A transformer's laminated core is insulated from its steel frame and would charge up beside the 10 kV coils, so one conductor has to tie it to the earthed upper clamp. It starts between two core sheets, 90 mm behind the yoke's middle, where the yoke's top edge is 85 mm above its axis. It ends on the clamp's flat flange, 70 mm above that axis and reaching from 155 to 210 mm behind the middle, at an M8 thread 185 mm behind. Sheet edges in between must not be bridged. In normal service only a small charging current flows; 300 a year are needed.

One end of this conductor is gripped inside the core, so it must be thin. A strip of 0.5 mm copper parts the sheets by no more than that, and it is soft enough to settle as the yoke is drawn tight. It is cut, bent with a 1 mm inside radius and tinned, which keeps both contacts from tarnishing.

The strip is 30 mm wide and reaches 40 mm down between the sheets, giving 1200 mm² of contact on each side. Its 15 mm² section is ample for a charging current.

From there it rises to pass 3.75 mm above the yoke's top edge. If it lay on the steel it would connect sheet edges and let eddy currents flow between them. Past the last sheet it slopes down to the flange and lies flat under the bolt. The hole is 9 mm for M8, with 15 mm from its centre to the strip's end.

CAD program (OpenSCAD, mm):

```openscad
// Earth strap.

$fn = 96;

CLEAR_8 = 9;
CHANNEL_H = 140;
CHANNEL_T = 8;
WEB_Y = 155; // back of each clamp
TROUGH_Y = WEB_Y + CHANNEL_T;
CORE_W = 170;
CORE_Y = 141;
STRAP_Y = 90;
STRAP_W = 30;
STRAP_T = 0.5;
STRAP_R = 1;
STRAP_TUCK = 40;
STRAP_BOLT_Y = 185;
STRAP_END = 15;
STRAP_RISE = 4;

// Out of the sheets, over the yoke's steps, and down onto the clamp's flange.
over = CORE_W / 2 + STRAP_RISE;
seat = CHANNEL_H / 2 + STRAP_T / 2;
strap_corners = [
    [STRAP_Y, CORE_W / 2 - STRAP_TUCK],
    [STRAP_Y, over],
    [CORE_Y, over],
    [TROUGH_Y, seat],
    [STRAP_BOLT_Y + STRAP_END, seat]
];

function heading(a, b) = atan2(b[1] - a[1], b[0] - a[0]);
function left(h) = [-sin(h), cos(h)];

// The bend at corner b, on a line that runs the distance side left of the middle.
function bend(a, b, c, radius, side) =
    let (
        h0 = heading(a, b),
        h1 = heading(b, c),
        turn = h1 - h0,
        r = sign(turn) * radius,
        tangent = radius * tan(abs(turn) / 2),
        centre = b - tangent * [cos(h0), sin(h0)] + r * left(h0),
        steps = ceil($fn / 4)
    )
    [for (i = [0 : steps]) centre - (r - side) * left(h0 + turn * i / steps)];

function edge_line(corners, radius, side) =
    let (n = len(corners))
    concat(
        [corners[0] + side * left(heading(corners[0], corners[1]))],
        [for (i = [1 : n - 2])
            each bend(corners[i - 1], corners[i], corners[i + 1], radius, side)],
        [corners[n - 1] + side * left(heading(corners[n - 2], corners[n - 1]))]
    );

function reversed(points) = [for (i = [len(points) - 1 : -1 : 0]) points[i]];

// A strip whose middle runs through the corners [y, z], on that radius.
module bent_strip(corners, radius, width, thickness) {
    rotate([90, 0, 90])
        linear_extrude(width, center = true)
            polygon(concat(
                edge_line(corners, radius, -thickness / 2),
                reversed(edge_line(corners, radius, thickness / 2))
            ));
}

module strap() {
    difference() {
        bent_strip(strap_corners, STRAP_R + STRAP_T / 2, STRAP_W, STRAP_T);
        translate([0, STRAP_BOLT_Y, seat])
            cylinder(h = 4 * STRAP_T, d = CLEAR_8, center = true);
    }
}

strap();
```
